Job: join a drone's motor, spray nozzle and lamp to the end of an arm. Datum: rotor axis meets tube axis, x outward, z up.

- Tube: 40 mm outside, ends at x 5, with a 4.2 mm keying hole underneath at (−28, 1.5).
- Motor unit above: flat foot at z 23, 62 mm wide, M4 screws at (±22, ±26).
- Nozzle rod below: flat flange at z −33, M4 at (±18, 1.5).
- Lamp: 39.8 mm spigot from the outer end, flange at x 50, M3 side screws at x 40, one M4 at y 1.5, z −28.
- Leads leave the tube's end and turn up into the motor unit; their plug needs a 24 mm opening.

The rotor lifts 180 N and twists with 9 N m. Hirers knock the nozzle rod, which tries to turn everything round the tube. Wet, with pesticide. 8,000 a year.

Nearly every face asked for runs along the tube, so one hollow profile gives them all: a 40 mm bore in a 2.5 mm ring, two wings on top for the motor, a lug below for the rod, and flats at the sides for the lamp's screws. At 8,000 a year a 6061 extrusion, sawn to 96 mm, leaves only drilling and light milling.

The clamp runs from x −46 to 50, but grips the tube only as far as its end at x 5. The rotor axis falls within those 51 mm, 20.5 mm outward of their middle, so the lift levers on the grip with 3.7 N m. Over a 40 mm bore that presses with less than 1 MPa. The wings are 3.5 mm thick. Each carries 90 N about 15 mm from the ring, some 7 MPa over its length.

A 3 mm slit through the lug lets two M4 screws close the ring. Friction alone shouldn't have to resist a blow on the rod, so a threaded hole at x −28 takes a key screw into the tube. Past the tube's end, a 24 mm hole in the top passes the plug.

The model, in FreeCAD:

```python
"""Tube clamp."""

import math
import FreeCAD as App
import Part
from FreeCAD import Vector

PITCH = {3: 0.5, 4: 0.7, 5: 0.8, 6: 1.0}
CLEAR = {3: 3.4, 4: 4.5, 5: 5.5, 6: 6.6}
TUBE_D = 40
CLAMP_FROM, CLAMP_TO, CLAMP_R, CLAMP_TOP, CLAMP_FOOT, WING_THICK, WING_CORNER = -46, 50, 22.5, 23, -33, 3.5, 11
CLAMP_EARS, CLAMP_SLIT, PINCH_Z, PINCH_X = (-11, 7), (-6.5, -3.5), -27.5, (-38, -6)
CLAMP_LAND, LAMP_SCREW_X = (CLAMP_R, 7), 40
KEY_X, WIRE_X, WIRE_HOLE, LENS_SCREW_Z = -28, 24, 24, -28  # the hole lets an XT90 through
BOX_HALF = 31
MOTOR_SCREWS = [(x, y) for x in (-22, 22) for y in (-26, 26)]
ROD_SCREW = 18

UP, DOWN, AHEAD, ASTERN, LEFT, RIGHT = (0, 0, 1), (0, 0, -1), (-1, 0, 0), (1, 0, 0), (0, -1, 0), (0, 1, 0)
SIDES = (-1, 1)


def bore(at, along, d, depth):
    return Part.makeCylinder(d / 2, depth, Vector(*at), Vector(*along))


def tapped(at, along, size, depth, through=False):
    """A metric tapped hole; a blind one is drilled three pitches deeper."""
    if through:
        return bore(at, along, size, depth + 0.5)
    d, drill_depth = round(size - PITCH[size], 1), depth + 3 * PITCH[size]
    tip = Part.makeCone(d / 2, 0, 0.3 * d, Vector(*at) + Vector(*along) * drill_depth, Vector(*along))
    return bore(at, along, size, depth).fuse(bore(at, along, d, drill_depth)).fuse(tip)


def rounded(points, r=1):
    """The edges along these points, with every square corner between the ends rounded."""
    edges, start = [], points[0]
    for before, corner, after in zip(points, points[1:], points[2:]):
        into, out = (corner - before).normalize(), (after - corner).normalize()
        a, b = corner - into * r, corner + out * r
        middle = corner + (out - into) * (r * (1 - math.sqrt(0.5)))
        edges += [Part.LineSegment(start, a).toShape(), Part.Arc(a, middle, b).toShape()]
        start = b
    return edges + [Part.LineSegment(start, points[-1]).toShape()]


def on_circle(offset):
    """How far the clamp's round outside reaches at this distance from its middle."""
    return math.sqrt(CLAMP_R ** 2 - offset ** 2)


def clamp_section():
    """Extruded shut; the slit is milled."""
    ear_left, ear_right = CLAMP_EARS
    land_x, land_y = CLAMP_LAND
    wing_z = CLAMP_TOP - WING_THICK
    ears = [(ear_left, -on_circle(ear_left)), (ear_left, CLAMP_FOOT),
            (ear_right, CLAMP_FOOT), (ear_right, -on_circle(ear_right))]
    right_land = [(on_circle(land_y), -land_y), (land_x, -land_y), (land_x, land_y), (on_circle(land_y), land_y)]
    wings = [(on_circle(wing_z), wing_z), (BOX_HALF, wing_z), (BOX_HALF, CLAMP_TOP),
             (-BOX_HALF, CLAMP_TOP), (-BOX_HALF, wing_z), (-on_circle(wing_z), wing_z)]
    left_land = [(-x, -y) for x, y in right_land]
    runs = [[Vector(x, y, 0) for x, y in run] for run in (ears, right_land, wings, left_land)]
    edges = []
    for run, following in zip(runs, runs[1:] + runs[:1]):
        a, b = run[-1], following[0]
        edges += rounded(run)
        edges.append(Part.Arc(a, (a + b).normalize() * CLAMP_R, b).toShape())
    return Part.Face(Part.Wire(edges))


def wing_corner(side):
    """The wing's outer corner that is milled off."""
    corners = [(CLAMP_TO - WING_CORNER, side * BOX_HALF), (CLAMP_TO, side * (BOX_HALF - WING_CORNER)),
               (CLAMP_TO, side * BOX_HALF)]
    points = [Vector(x, y, CLAMP_TOP) for x, y in corners]
    return Part.Face(Part.makePolygon(points + points[:1])).extrude(Vector(0, 0, -WING_THICK))


def clamp_foot_bores():
    """Drilled from below, in the set-up that cuts the slit."""
    return ([tapped((x, 1.5, CLAMP_FOOT), UP, 4, 13, True) for x in (-ROD_SCREW, ROD_SCREW, KEY_X)]
            + [bore((x, y, CLAMP_TOP - WING_THICK), UP, CLEAR[4], WING_THICK + 0.5) for x, y in MOTOR_SCREWS])


def clamp_jig_bores():
    return ([bore((x, CLAMP_EARS[0], PINCH_Z), RIGHT, CLEAR[4], CLAMP_SLIT[0] - CLAMP_EARS[0] + 0.5) for x in PINCH_X]
            + [tapped((x, CLAMP_EARS[1], PINCH_Z), LEFT, 4, CLAMP_EARS[1] - CLAMP_SLIT[1] + 0.5, True) for x in PINCH_X]
            + [tapped((LAMP_SCREW_X, side * CLAMP_LAND[0], 0), (0, -side, 0), 3, CLAMP_LAND[0] - TUBE_D / 2 + 0.8, True) for side in SIDES]
            + [bore((WIRE_X, 0, CLAMP_TOP), DOWN, WIRE_HOLE, CLAMP_TOP), tapped((CLAMP_TO, 1.5, LENS_SCREW_Z), AHEAD, 4, 9)])


def make_tube_clamp():
    length = CLAMP_TO - CLAMP_FROM
    clamp = clamp_section().extrude(Vector(0, 0, length))
    clamp = clamp.cut(Part.makeCylinder(TUBE_D / 2, length))
    # the section's x and y become the clamp's y and z
    clamp.Placement = App.Placement(Vector(CLAMP_FROM, 0, 0), App.Rotation(Vector(1, 1, 1), 120))
    clamp = clamp.cut(Part.makeBox(length, CLAMP_SLIT[1] - CLAMP_SLIT[0], -15 - CLAMP_FOOT,
                                   Vector(CLAMP_FROM, CLAMP_SLIT[0], CLAMP_FOOT)))
    for side in SIDES:
        clamp = clamp.cut(wing_corner(side))
    for hole in clamp_foot_bores() + clamp_jig_bores():
        clamp = clamp.cut(hole)
    return clamp


result = make_tube_clamp()
Part.show(result)
```
